This member closes one end of the base frame of a small wheeled lift, used indoors. All positions run along it from its middle. Side bars 20 mm high cover its ends at ±328 mm, flush with its top and underside. At ±312 mm a vertical boss with a 24.9 mm spigot passes right through and carries an outrigger post, which is kept by a level 4 mm pin at mid-height. Tracks 60 mm wide rest on top at ±222 mm, and diagonals 20 mm high meet its inner side near ±285 mm. Struts from the casters meet its underside near ±183 and ±315 mm. In the worst case a jack pushes up with 304 N at 219 mm from a post's axis. Two are needed a year.

The jack puts 304 × 219 = 67 N·m into the member at the boss. I use 40 × 20 × 2 mm box tube in 6061, which welds well and matches the 20 mm bars. Counting only the tube left beside the boss hole, the section modulus is about 625 mm³, so the stress is 107 MPa. Weld-softened 6061 yields at roughly 110 MPa, so the margin comes from the welded boss, which adds to the section.

The tube is sawn square to 656 mm. The 25 mm holes go through both walls, so the boss can be welded at top and bottom and its moment is taken as a couple. They leave 3.5 mm to the tube's end, where the side bar backs them.

The 4 mm pin holes are drilled through tube and boss together after welding, so that they line up. Since the side bars seal the ends, two 6 mm holes in the top wall vent the tube during welding.

The model, in CadQuery:

```python
"""Cross member."""

import cadquery as cq

SQUARE = 20  # square tube of frames and rails
WIDE = 40  # the long side of the rectangular tube
WIDE_WALL = 2
ROLL_PIN = 4
COLLAR_HOLE = 25
CROSS_L = 656
VENT_D, VENTS_Y = 6, (-120, -84)
OUTRIGGER_Y = 312

outriggers = [(CROSS_L / 2 + side * OUTRIGGER_Y, 0) for side in (-1, 1)]
vents = [(CROSS_L / 2 + y, 0) for y in VENTS_Y]

member = (
    cq.Workplane("YZ")
    .rect(WIDE, SQUARE)
    .rect(WIDE - 2 * WIDE_WALL, SQUARE - 2 * WIDE_WALL)
    .extrude(CROSS_L)
)

collar_holes = (
    cq.Workplane("XY").pushPoints(outriggers).circle(COLLAR_HOLE / 2).extrude(SQUARE, both=True)
)
pin_holes = (
    cq.Workplane("XZ").pushPoints(outriggers).circle(ROLL_PIN / 2).extrude(WIDE, both=True)
)
vent_holes = cq.Workplane("XY").pushPoints(vents).circle(VENT_D / 2).extrude(SQUARE)

result = member.cut(collar_holes).cut(pin_holes).cut(vent_holes)
```
